Inside each ear of the cat stands a little long hair, which hides where the ear meets the head. I need that tuft as a sewn piece.

Take the middle of the ear's opening, at the head's surface, as the origin. The opening is 39.5 mm wide there and about 30 mm high, and narrows to a rounded tip. The hollow behind it is 11.6 mm deep on the centre line, but only 7.7 mm deep 14 mm to either side. The pink lining should stay visible above the hair. The tuft is sewn to the head's fur inside the hollow, where the stitches cannot be seen from the front.

It will be stroked and picked at, and must not fray into loose bits. Two for each cat, 40,000 a year, all alike.

Long-pile cloth, 1.5 mm thick, is cut with a steel rule die. The upper edge has five points, up to 9.4 mm high, so it reads as hair and not as a strip. Points and notches are rounded by 0.5 mm, which spares the die and leaves no sharp corner to pick at. Rounding alone does not stop the cut edge from shedding, so the cloth is bought with an acrylic binder on its back, which holds the roots of the pile and the yarns of the backing. Hair that the die has cut loose is sucked off before the tuft is sewn.

The root is 28 mm wide. With the fold below it the tuft stands 12.4 mm high, less than half of the opening, and the lining shows above.

To hide the stitches, the foot is turned back by 90° at an inner radius of one cloth thickness. It then runs 4 mm flat on the head. Its rear edge lies 7 mm behind the opening, inside the 7.7 mm that the hollow offers at the tuft's ends. The fold is pressed over a warm form, so that the tuft stands up by itself before it is sewn.

The part in CadQuery (millimetres):

```python
"""Ear tuft. Y points up and Z forward, out of the ear.

The origin is at the top of the fold, on the back of the upright cloth:
3 above the head's surface and 1.5 behind the ear's opening.
"""

import cadquery as cq

FUR = 1.5  # polyester pile cloth: backing and laid pile


TUFT = [(14, 0), (14.5, 6.5), (10.5, 2), (5.5, 10), (2.5, 2.5), (0, 8)]  # long hair in the ear: one half, from its root to its middle
TUFT_FOOT = 4
TUFT_ROOT = 2 * FUR  # height of the fold that turns the foot back


wide = 2 * TUFT[0][0]
hair = (
    cq.Workplane("XY")
    .polyline(TUFT + [(-x, y) for x, y in TUFT[-2::-1]])
    .close()
    .extrude(FUR)
    .edges("|Z")
    .filter(lambda e: e.Center().y > 1)
    .fillet(0.5)
)
fold = (
    cq.Workplane("XZ")
    .rect(wide, FUR, centered=(True, False))
    .revolve(90, (0, -FUR), (1, -FUR))
)
foot = (
    cq.Workplane("XY", origin=(0, -TUFT_ROOT, -FUR - TUFT_FOOT))
    .box(wide, FUR, TUFT_FOOT, centered=(True, False, False))
)

result = hair.union(fold).union(foot)
```
